The posts beside our blasting robot are 250 x 250 hollow section with an 8 mm wall, and end 5,820 mm above the floor. Our saw takes 6 m at most, so they end too low for the beam they carry. Design what goes on top.

Take the post's top as datum. The beam's upright flange, 9 mm thick and 150 high, lies against one face of the post line from 300 to 450 above it. It comes drilled with four upright slots for M12, 80 either side of the post's centre line, at 332 and 418. The beam pushes or pulls with 1.3 kN, square to that face, and hangs up to 1.5 kN of its own weight on a post, 150 out from the face. Fitters must be able to hold the nuts. The ceiling is 1,380 above the datum. Two posts a machine, 40 a year.

Carrying on the same section keeps the beam's face in line and lets the two ends be butt-welded wall to wall. So it is a 680 length of 250 x 250 x 8 hollow section in S235, sawn square.

One wall has four plain holes of 13.5 for M12, at 80 either side of centre and 332 and 418 up. The height is adjusted in the beam's slots, so these can stay round. The nuts sit inside. The top is left open, and a hand reaches down 262 to the upper pair and 348 to the lower.

Strength decides nothing: the push of 1.3 kN x 375 mm and the weight of 1.5 kN x 275 mm make 0.9 kNm. Over a section modulus of about 585,000 mm³ that is 1.5 MPa, and with the weight's own 0.2 MPa still under 2 MPa at the weld. The sawn edges are broken by 0.25.

The model, in CadQuery:

```python
"""Post head. z = 0 is the floor, so the post's top, the brief's datum, lies at z = 5820. The beam's face is the one at -y."""

import cadquery as cq


def grid(us, vs):
    return [(u, v) for u in us for v in vs]


def both(size):
    return (size, -size)


CLEAR = {3: 3.4, 4: 4.5, 5: 5.5, 6: 6.6, 8: 9, 10: 11, 12: 13.5, 14: 16, 16: 17.5}
EDGE_BREAK = 0.25  # on cut edges that lie open to the hand
BEAM_Z = 6120
BEAM_H = 150
POST = 250
POST_WALL = 8
POST_H = 5800
POST_HEAD_H = 680
POST_FOOT_T = 20
BEAM_BOLTS = grid(both(80), (BEAM_Z + 32, BEAM_Z + BEAM_H - 32))


def rounded_bar(w, h, r, length):
    return (
        cq.Workplane("XY", origin=(0, 0, POST_FOOT_T + POST_H))
        .rect(w, h)
        .extrude(length)
        .edges("|Z")
        .fillet(r)
    )


def hollow_section(w, h, wall, length):
    bore = rounded_bar(w - 2 * wall, h - 2 * wall, wall, length)
    return rounded_bar(w, h, 2 * wall, length).cut(bore)


head = (
    hollow_section(POST, POST, POST_WALL, POST_HEAD_H)
    .faces("|Z")
    .edges()
    .chamfer(EDGE_BREAK)
)

bolt_holes = (
    cq.Workplane("XZ", origin=(0, -POST / 2, 0))
    .pushPoints(BEAM_BOLTS)
    .circle(CLEAR[12] / 2)
    .extrude(-POST_WALL)
)

result = head.cut(bolt_holes)
```
